Please design a magnetic screen for a motor's encoder. Ahead of it is a brake electromagnet whose stray field would disturb the chips that read a small magnet on the shaft's end.

Zero is the flat retainer plate that the screen is clamped to; distances run rearward, and angles are as seen from behind. The shaft, 15 across, turns through the screen and ends at 1.0; its magnet ends at 4.2. The encoder board, 50 across, starts at 6.35. The room leaves 58 across between its screw bosses.

At radius 21.2 there are three M3 button screws, at 90, 210 and 330 degrees, which clamp the screen, and three standoffs, 5.8 over corners, at 30, 150 and 270 degrees. Two 2 mm dowels stand at radius 20.3, at 173 and 353 degrees. Standoffs and dowels must pass freely. Up to 100 °C; 30,000 a year.

Stray flux is best led round the sensor through iron, so I make a cup of mild steel DC01, 0.8 thick: a floor between brake and magnet, and a wall round them. Blanking and one drawing stroke form it, and a last stroke pierces the nine holes, which suits 30,000 a year. Pierced in the flat blank, the standoffs' holes would be pulled out of round, as they end only 0.15 from the bend.

The wall is 6 high and ends 0.35 short of the board, so it screens nearly the whole gap. The outside is 54 across. With a 1.7 radius inside the corner, the floor is flat out to a radius of 24.5, and the 6.3 holes for the standoffs reach 24.35. A smaller cup would put them into the bend.

The centre hole is 16, which leaves the turning shaft 0.5 all round and keeps the opening toward the brake small. The screws pass 3.4 holes and the dowels 2.5 holes.

The model, in CadQuery:

```python
"""Encoder shield."""

import math
import cadquery as cq

M3_HOLE = 3.4
HUB_SCREW_R = 21.2
RETAINER_ANGLES = (8, 128, 248)
STANDOFF_ANGLES = (68, 188, 308)
LOCATOR_R = 20.3
LOCATOR_ANGLES = (45, 225)
LOCATOR_CLEAR = 2.5
SHIELD_D, SHIELD_H, SHIELD_T, SHIELD_R, SHIELD_BORE = 54, 6, 0.8, 1.7, 16
STANDOFF_CLEAR = 6.3
BOARD_ANGLE = RETAINER_ANGLES[1]


def polar(radius, degrees):
    return radius * math.cos(math.radians(degrees)), radius * math.sin(math.radians(degrees))


def on_board(angle):
    """An angle about the shaft as it is seen from behind, on the encoder board and its shield."""
    return BOARD_ANGLE + 90 - angle


BOARD_HOLES = [polar(HUB_SCREW_R, on_board(a)) for a in STANDOFF_ANGLES]
BOARD_LOCATORS = [polar(LOCATOR_R, on_board(a)) for a in LOCATOR_ANGLES]
SHIELD_HOLES = [(SHIELD_BORE, (0, 0)), *[(M3_HOLE, polar(HUB_SCREW_R, on_board(a))) for a in RETAINER_ANGLES], *[(STANDOFF_CLEAR, p) for p in BOARD_HOLES], *[(LOCATOR_CLEAR, p) for p in BOARD_LOCATORS]]


def shield_cup(inset, high):
    return (
        cq.Workplane("XY", origin=(0, 0, inset))
        .circle(SHIELD_D / 2 - inset)
        .extrude(high - inset)
        .faces("<Z")
        .edges()
        .fillet(SHIELD_R + SHIELD_T - inset)
    )


shield = shield_cup(0, SHIELD_H).cut(shield_cup(SHIELD_T, SHIELD_H))
for d, place in SHIELD_HOLES:
    shield = shield.cut(cq.Workplane("XY").center(*place).circle(d / 2).extrude(SHIELD_H))

result = shield
```
